- Joins a hydraulic ram's eye to the forked tail of a rail-gripping jaw. It stands upright.
- The fork is 55 high over all: two lugs of 12.5 with a 30 slot between. It is flame-cut from 70 plate, and its top and underside stay as cut. The eye in the slot is 20 thick. All holes are 25.
- If the jaw jams while opening, the ram pushes with 49 kN.
- Room: with the jaw open, a guide plate stands 19 from the pin's axis. Below the fork 11.5 are free.
- Must come out in the field without a press. Rain and grit.
- Two dozen a year.

Bending rules, since the eye floats in a wide slot. Half the push, 24.5 kN, acts at 16.25 mm between lug and eye: 398 Nm, or 266 MPa in a 24.8 pin. That is too near the yield of plain steel, so I use 42CrMo4, hardened and tempered. Shear is only 51 MPa.

The pin is turned with a head 35 across and 3 high, which rests on the fork and holds the pin up. The head's radius of 17.5 clears the guide by 1.5. A groove for a standard 25 circlip lies 57.3 under the head, 2.3 below a fork of 55. Just under the fork, with only 0.3 of float, it would be too high for a flame-cut one: a fork that comes out 1 too high would cover 0.7 of the 1.3 groove, and the circlip couldn't go in. Shim rings 25 x 35, chosen to the measured fork, fill the gap above the circlip and leave the 0.3 of float: 2 mm of them on a fork of 55, 1 mm on one of 56. They are as wide as the head, and clear the guide as it does. The end lies 60.3 under the head and so stands 5.3 below the fork, within the 11.5 that are free. The 0.2 of play in the holes lets it slip out by hand. The lower end has a small lead, and the head's upper edge is broken. Zinc plating keeps it from rusting in.

CAD program (build123d, mm):

```python
"""Jaw pin."""

from build123d import *

CIRCLIP = {25: (23.9, 1.2, 33), 50: (47, 2, 61), 60: (57, 2, 72)}  # DIN 471: groove, thickness, outside
PIN_TAIL = {25: 3, 50: 6.6}  # DIN 471: groove and end margin
PIN_D, PIN_PLAY, PIN_HEAD, PIN_FLOAT = 25, 0.2, 3, 0.3
PIN_RIM, PIN_LEAD, PIN_EDGE, CLIP_PLAY = 5, 0.5, 0.5, 0.1
PIN_SHIM = (35, 2)  # a flame-cut fork strays: rings above the circlip are chosen to its measured height
JAW_BAR = 55


def outline(*corners):
    """A closed figure in the open sketch, whichever way round its corners are listed."""
    turn = sum(a[0] * b[1] - a[1] * b[0] for a, b in zip(corners, corners[1:] + corners[:1]))
    Polygon(*(corners if turn > 0 else corners[::-1]), align=None)


def turned(*corners, along="z"):
    """A body of revolution along z or x, from (radius, height) corners."""
    with BuildPart() as body:
        with BuildSketch(Plane.XZ):
            outline(*corners)
        revolve(axis=Axis.Z)
    return body.part if along == "z" else body.part.rotate(Axis.Y, 90)


grip = JAW_BAR + PIN_SHIM[1]
d = PIN_D

groove, clip, _ = CIRCLIP[d]
r, seat = (d - PIN_PLAY) / 2, -grip - PIN_FLOAT
end = seat - PIN_TAIL[d]
with BuildPart() as pin:
    add(turned((0, PIN_HEAD), (d / 2 + PIN_RIM - PIN_EDGE, PIN_HEAD), (d / 2 + PIN_RIM, PIN_HEAD - PIN_EDGE), (d / 2 + PIN_RIM, 0), (r, 0), (r, seat), (groove / 2, seat),
               (groove / 2, seat - clip - CLIP_PLAY), (r, seat - clip - CLIP_PLAY), (r, end + PIN_LEAD), (r - PIN_LEAD, end), (0, end)))

result = pin.part
```
